- Closes the bottom opening of an oil-filled gear case that is hosed down daily. The underside must be smooth.
- Seat in the case: 203 mm wide, station 14.8 to 85.5 at mid-width, corners 10 mm, front edge curved to 795.5 mm. Its ledge is 6 mm wide and lies 32 mm above the case's lowest point. Stations are measured rearward from the case's flange face.
- The case's underside is round, 221 mm in radius at station 54, and rises at 1.2° from there to front and rear.
- A bridge inside has an M8 thread at station 57. Its face is 13.3 mm above the lowest point and can be drawn down 0.3 mm, giving about 3 kN.
- M8 countersunk screw, head 17.9 mm, with a 10 × 1.5 O-ring and a 20 mm rubber cap, 4 mm deep.
- A rubber seal 3 mm high fills the joint at the skin. It is 2.2 mm wide, and is squeezed into a room of 1.8 mm.
- Drain: M10 × 1 taper plug, 8 mm long.
- Inside pressure up to 0.2 bar; 5,000 a year.

With one screw near the middle, the cover must spread its clamp to the whole rim. I make it a boat 32 mm deep, with a floor of about 5 mm and a 5.5 mm rim, die cast in A380. It follows the 221 mm curve, so it ends flush with the case.

The boss is 13 mm high, which leaves the bridge its 0.3 mm of draw. Rim and boss are faced in one holding, because the difference between them sets the clamp force. A groove 2.5 wide and 1.55 deep in the rim takes a 2 mm O-ring and squeezes it by 22%, with 1.5 mm of land on each side.

The drain stands in the lowest line of the floor. Its thread needs a boss 8.6 mm high, which would dam the oil, so a slot runs through it down to the floor. A rebate along the lower edge takes the rim seal, and the screw's seat and cap recess are cast in.

CAD program (build123d, mm):

```python
"""Bottom cover."""

import math
from build123d import *

OUTPUT_HEIGHT = 110
CASE_ARC = 221  # radius of the case's bottom
FRONT_AT, FRONT_CROWN = 10.3, 800  # the front face bulges across its width
PARTING_AT = 54
CASE_DRAFT = 1.2
OIL_THREAD = 10
DRAIN_SPOT = (0, 32.5)
DRAIN_BOSS_D = 17
DRAIN_BOSS_H = 8.6
DRAIN_SLOT = 3
LEDGE_DROP = 78
POCKET_HALF, POCKET_REAR_AT, POCKET_CORNER, APRON = 101.5, 85.5, 10, 4.5
COVER_PLAY, COVER_RIM, COVER_FLOOR = 0.15, 5.5, 5
COVER_GROOVE_W = 2.5
COVER_GROOVE_H = 1.55
RIM_SEAL_W = 1.8
RIM_SEAL_H = 3
BRIDGE_AT = 57
COVER_BOSS_H = 13
CENTRE_THREAD = 8
CENTRE_HEAD_D = 17.9
CENTRE_RING, CENTRE_GLAND_AT = (10, 1.5), 8.5  # O-ring under the screw's head, and the floor of its gland
CAP_D = 20
CAP_H = 4
DIE_STOCK = 0.6
CLEARANCE = {2.5: 2.9, 3: 3.4, 4: 4.5, 5: 5.5, 8: 9}
UP = (Align.CENTER, Align.CENTER, Align.MIN)


def level(z):
    return Plane.XY.offset(z)


def drafted(sketch, plane, depth, angle, edge=0):
    """The sketch drawn out from a plane, narrowing as it goes, with its far edge rounded; a negative depth goes against the normal."""
    with BuildPart() as body:
        extrude(sketch, amount=depth, dir=(0, 0, 1))
        draft(body.faces().filter_by(lambda f: abs(f.normal_at().Z) < 0.5), Plane.XY, math.copysign(angle, depth))
        if edge:
            fillet(body.faces().sort_by(Axis.Z)[-1 if depth > 0 else 0].edges(), edge)
    return plane * body.part


def disc(d):
    with BuildSketch() as outline:
        Circle(d / 2)
    return outline.sketch


def rounded(width, height, radius):
    with BuildSketch() as outline:
        RectangleRounded(width, height, radius)
    return outline.sketch


def half_section(points):
    """The (radius, z) outline of a round piece, ready to revolve about z."""
    with BuildSketch(Plane.XZ) as section:
        with BuildLine():
            Polyline(*points, close=True)
        make_face()
    return section.sketch


def bore(points, y=0):
    """The room that a stepped bore takes, from its (radius, z) outline."""
    with BuildPart() as room:
        revolve(half_section([(0, points[0][1]), *points, (0, points[-1][1])]), Axis.Z)
    return Pos(0, y) * room.part


def groove(outer, inner, depth):
    """The band between two outlines, standing on z = 0."""
    with BuildPart() as band:
        extrude(outer, amount=depth)
        extrude(inner, amount=depth, mode=Mode.SUBTRACT)
    return band.part


def pocket_outline(inset=0.0):
    """The bottom cover's seat seen from below; its front follows the crown of the front face."""
    with BuildSketch() as outline:
        with Locations((0, POCKET_REAR_AT - inset)):
            Rectangle(2 * (POCKET_HALF - inset), POCKET_REAR_AT, align=(Align.CENTER, Align.MAX))
        with Locations((0, FRONT_AT + FRONT_CROWN)):
            Circle(FRONT_CROWN - APRON - inset, mode=Mode.INTERSECT)
        fillet(outline.vertices(), POCKET_CORNER - inset)
    return outline.sketch


COVER_H = OUTPUT_HEIGHT - LEDGE_DROP
COVER_GROOVE_IN = COVER_PLAY + COVER_RIM / 2
COVER_FRAME = Plane((0, 0, OUTPUT_HEIGHT), x_dir=(-1, 0, 0), z_dir=(0, 1, 0)).location


def keel(rise):
    """All that lies above the case's round bottom, once that is raised by rise; upright, with the case's lowest point at z = 0 and the stations along y."""
    with BuildPart() as body:
        for depth in (PARTING_AT, -PARTING_AT):
            add(drafted(Rot(0, 0, 90) * disc(2 * CASE_ARC), Plane((0, CASE_ARC - OUTPUT_HEIGHT + rise, PARTING_AT)), depth, CASE_DRAFT))
    return COVER_FRAME * body.part


def rim_band(outward, inward, height):
    """The rim seal's room at the mouth of the cover's seat, widened each way. It follows the curve of the bottom, and runs on below the skin."""
    with BuildPart() as band:
        with Locations(level(-1)):
            add(groove(pocket_outline(-outward), pocket_outline(RIM_SEAL_W + inward), COVER_H))
        add(keel(height), mode=Mode.SUBTRACT)
    return band.part


def bottom_cover_skin():
    """A boat that fills the housing's bottom, flush with its curve, with a rebate for the rim seal; built upright."""
    with BuildPart() as skin:
        add(drafted(pocket_outline(COVER_PLAY), level(COVER_H), -COVER_H - 1, 0.9))
        add(keel(0), mode=Mode.INTERSECT)
        add(rim_band(1, 0, RIM_SEAL_H), mode=Mode.SUBTRACT)
        extrude(level(COVER_H) * pocket_outline(COVER_PLAY), amount=DIE_STOCK)
    return skin.part


def bottom_cover_room():
    """The inside of the boat, round the boss of the central screw and the slotted boss of the drain."""
    with BuildPart() as room:
        add(drafted(pocket_outline(COVER_PLAY + COVER_RIM), level(COVER_H + DIE_STOCK), -COVER_H, 1.5))
        with Locations((0, 0, CASE_ARC)):
            Cylinder(CASE_ARC - COVER_FLOOR, 2 * CASE_ARC, rotation=(90, 0, 0), mode=Mode.INTERSECT)
        with Locations((0, BRIDGE_AT)):
            add(bore([(CAP_D / 2 + 4, 0), (CAP_D / 2 + 3.2, CAP_H + 4.5), (8, COVER_BOSS_H + DIE_STOCK)]), mode=Mode.SUBTRACT)
        fillet(room.faces().filter_by(GeomType.CYLINDER).sort_by(SortBy.AREA)[-1].edges(), 2)
        with Locations(DRAIN_SPOT):
            add(drafted(disc(DRAIN_BOSS_D + 2), Plane.XY, DRAIN_BOSS_H, 6), mode=Mode.SUBTRACT)
            add(drafted(rounded(DRAIN_BOSS_D + 5, DRAIN_SLOT + 1, 1.5), level(DRAIN_BOSS_H), COVER_FLOOR - 0.1 - DRAIN_BOSS_H, 6, 0.6))
    return room.part


def bottom_cover_casting():
    with BuildPart() as cover:
        add(bottom_cover_skin())
        add(bottom_cover_room(), mode=Mode.SUBTRACT)
        hole, sunk, gland = CLEARANCE[CENTRE_THREAD] / 2, CENTRE_HEAD_D / 2, CENTRE_RING[0] / 2 + CENTRE_RING[1]
        with Locations((0, BRIDGE_AT)):
            add(bore([(CAP_D / 2 + 0.15, -1), (CAP_D / 2, CAP_H), (sunk, CAP_H), (gland + 0.05, CAP_H + sunk - gland - 0.05), (gland, CENTRE_GLAND_AT),
                      (hole + 0.1, CENTRE_GLAND_AT), (hole, COVER_BOSS_H + DIE_STOCK)]), mode=Mode.SUBTRACT)
        with Locations(DRAIN_SPOT):
            pin = OIL_THREAD / 2 - 0.8
            add(bore([(pin, -1), (pin - 0.4, DRAIN_BOSS_H)]), mode=Mode.SUBTRACT)
    return cover.part


with BuildPart() as cover:
    add(bottom_cover_casting())
    with Locations(level(COVER_H)):
        Box(2 * CASE_ARC, 2 * CASE_ARC, 2, align=UP, mode=Mode.SUBTRACT)
    with Locations((0, BRIDGE_AT, COVER_BOSS_H)):
        Cylinder(CAP_D / 2, 2, align=UP, mode=Mode.SUBTRACT)
    with Locations(level(COVER_H - COVER_GROOVE_H)):
        add(groove(*[pocket_outline(COVER_GROOVE_IN + side * COVER_GROOVE_W / 2) for side in (-1, 1)], COVER_GROOVE_H), mode=Mode.SUBTRACT)
    with Locations(DRAIN_SPOT):
        Hole(OIL_THREAD / 2)

result = cover.part
```
